- Carries the toothed plate that drives a rubber track under water.
- Datum: the shoulder of the output shaft, against which the hub sits; z runs outward.
- Shaft: 28 mm, ending at z 44, with an 8 × 7 mm key 40 mm long, 4 mm deep in the shaft. An M10 end screw with a 34 mm washer holds the hub on.
- Sprocket: a 10 mm steel plate from z 21 to 31, with a root circle of 126 mm. Its centre bore and holes follow this part. It wears and must come off.
- Track: the tips of its guide horns pass round the hub on a circle of 86 mm, within z 1 to 17 and z 35 to 51. The hub must stay inside that circle.
- Torque: 117 N m rated, 292 N m peak, in both directions.
- Silt and fresh water.
- Yearly need: 120.

The torque reverses, so the sprocket mustn't rely on friction under its screws. Two 10 mm dowels on a 64 mm circle carry it: 292 N m gives 4.6 kN on each, or 58 MPa in shear. Four M8 screws on the same circle only clamp. The 8 mm flange bears on the dowels at 57 MPa.

The key is the hardest-pressed place. It takes 292 / 0.014 = 20.9 kN over 32 mm of straight length and 3 mm of height, or 217 MPa at peak. S355 stands that.

The hub is turned from bar. A 50 mm neck leads to an 82 mm flange, whose face at z 21 sets the sprocket's place, and a 44 mm pilot centres it. The flange runs 2 mm inside the track's horns, so it can't grow. Pilot and bore are cut in one chucking, so the teeth run true; then the keyway is broached. The hub is 45 mm long, 1 mm more than the shaft, so the washer presses on the hub and not on the shaft's end. Dowel holes are reamed with the sprocket screwed on, and the two stay a pair.

The part in FreeCAD (millimetres):

```python
"""Sprocket hub."""

import math
import FreeCAD as App
import Part
from FreeCAD import Vector

HALF = 264  # from the middle of the robot to the inside of its frame wall
WALL_T = 4
TRACK_X = 365
SPROCKET_T = 10
SPROCKET_PCD = 64
DOWEL_D = 10  # two carry the sprocket's torque
WALL_X = HALF + WALL_T
TRACK_OUT = TRACK_X - WALL_X
KEYWAY = {5: (3, 2.3), 8: (4, 3.3)}  # DIN 6885: depth in the shaft, in the hub
EDGE = 0.5  # lead-in on every turned edge
DOWN = Vector(0, 0, -1)


def polar(r, angle):
    return r * math.cos(math.radians(angle)), r * math.sin(math.radians(angle))


def ring_of(pcd, count, first=0):
    return [polar(pcd / 2, first + 360 * k / count) for k in range(count)]


HUB_SEAT = 71
SPROCKET_AT = TRACK_OUT - SPROCKET_T / 2 - HUB_SEAT
SPROCKET_HUB_L, SPROCKET_PILOT, SPROCKET_FLANGE_T = 45, 44, 8
SPROCKET_SCREWS, SPROCKET_DOWELS = ring_of(SPROCKET_PCD, 4, 45), ring_of(SPROCKET_PCD, 2)


def make_sprocket_hub():
    bore, body, flange, pilot = 28 / 2, 50 / 2, 82 / 2, (SPROCKET_PILOT - 0.05) / 2
    flange_at = SPROCKET_AT - SPROCKET_FLANGE_T
    section = [
        (bore + EDGE, 0),
        (body - EDGE, 0),
        (body, EDGE),
        (body, flange_at),
        (flange - EDGE, flange_at),
        (flange, flange_at + EDGE),
        (flange, SPROCKET_AT - EDGE),
        (flange - EDGE, SPROCKET_AT),
        (pilot, SPROCKET_AT),
        (pilot, SPROCKET_HUB_L - EDGE),
        (pilot - EDGE, SPROCKET_HUB_L),
        (bore + EDGE, SPROCKET_HUB_L),
        (bore, SPROCKET_HUB_L - EDGE),
        (bore, EDGE),
    ]
    points = [Vector(r, 0, z) for r, z in section]
    profile = Part.Face(Part.makePolygon(points + points[:1]))
    hub = profile.revolve(Vector(0, 0, 0), Vector(0, 0, 1), 360)

    key = 8
    keyway = Part.makeBox(bore + KEYWAY[key][1], key, SPROCKET_HUB_L, Vector(0, -key / 2, 0))
    holes = [Part.makeCylinder(8 / 2, SPROCKET_FLANGE_T, Vector(*p, SPROCKET_AT), DOWN) for p in SPROCKET_SCREWS]
    holes += [Part.makeCylinder(DOWEL_D / 2, SPROCKET_FLANGE_T, Vector(*p, SPROCKET_AT), DOWN) for p in SPROCKET_DOWELS]
    return hub.cut([keyway] + holes)


result = make_sprocket_hub()
Part.show(result)
```
